Please close the outer side of an air shower's wall box, 2000 long and 2048 high. Lengths run from the box's switch end, heights from its foot.

- Each end wall brings its own rounded corner. The bend starts 4.2 from the end, and a flat lap behind your part reaches to 40.
- The lap at the switch end has six 4.9 holes, 30 from the end, at heights 249 to 1799, 310 apart.
- The bottom pan's lip has four 4.9 holes at height 12, at 250, 750, 1250 and 1750. Together these holes must square the box.
- Between heights 513 and 1563, blower air presses outward with up to 750 Pa. Upright stiffeners, 54 wide, back you there at 375, 695, 1305 and 1625, and a divider's flange from 979 to 999.

The face is wiped with isopropanol. Our widest coil is 2000, and the whole shower may weigh 500 kg. We build 120 a year.

The end walls already carry the corners, so this wall can be one flat sheet without a seam. It is 1991.6 x 2048 and meets both bends where they start. That fits the 2000 coil with 4.2 to spare at each edge; corners folded from the same sheet would not.

I take 304 stainless for the isopropanol, laser cut, and passivated after the box is welded. At 1.2 thick it weighs 1.99 x 2.05 x 0.0012 x 7900 = 39 kg; at 2.0 it would be 64.

The widest strip without backing lies between an outer stiffener and the end wall's lap, 308 across. Taken as simply supported, it sees 0.75 x 0.00075 x 308² / 1.2² = 37 MPa, far below the yield of 205.

Ten 4.9 holes match those in lap and pan and take 4.8 blind rivets. Since they are cut in one setting, they square the box without a jig.

The model, in build123d:

```python
"""Side skin. The whole outer wall of a box, one flat sheet from coil 2000 wide. Its rivet holes set the pan and one end wall square to each other.

y runs from the middle of the box's length, with the switch end at y = -1000; z runs up from its foot.
"""

from build123d import *

DEPTH = 2000
HEIGHT = 2050
SKIN = 1.2
BASE_T = 2
BOX_H = HEIGHT - BASE_T
UPRIGHT_R = 3  # inside radius of the end walls' rounded corners
SKIN_L = DEPTH - 2 * (SKIN + UPRIGHT_R)
RIVET_D = 4.9
EDGE_RIVETS, EDGE_RIVET_PITCH, EDGE_RIVET_IN = 6, 310, 30  # up one edge of the skin
FOOT_RIVETS, FOOT_RIVET_PITCH, FOOT_RIVET_UP = 4, 500, 12  # along its foot
X = Vector(1, 0, 0)
Y = Vector(0, 1, 0)


def facing(way, x=0, y=0, z=0):
    """A place whose z axis points the given way."""
    return Location(Plane((x, y, z), x_dir=Y if way.X else X, z_dir=way))


def spaced(count, pitch):
    return [(k - (count - 1) / 2) * pitch for k in range(count)]


def holes(places, d, depth):
    with Locations(*places):
        Hole(d / 2, depth)


EDGE_SPOTS = [facing(-X, 0, EDGE_RIVET_IN - DEPTH / 2, BOX_H / 2 + z) for z in spaced(EDGE_RIVETS, EDGE_RIVET_PITCH)]
FOOT_SPOTS = [facing(-X, 0, y, FOOT_RIVET_UP) for y in spaced(FOOT_RIVETS, FOOT_RIVET_PITCH)]

with BuildPart() as piece:
    with BuildSketch(Plane.YZ):
        Rectangle(SKIN_L, BOX_H, align=(Align.CENTER, Align.MIN))
    extrude(amount=SKIN)
    holes(EDGE_SPOTS + FOOT_SPOTS, RIVET_D, SKIN)

result = piece.part
```
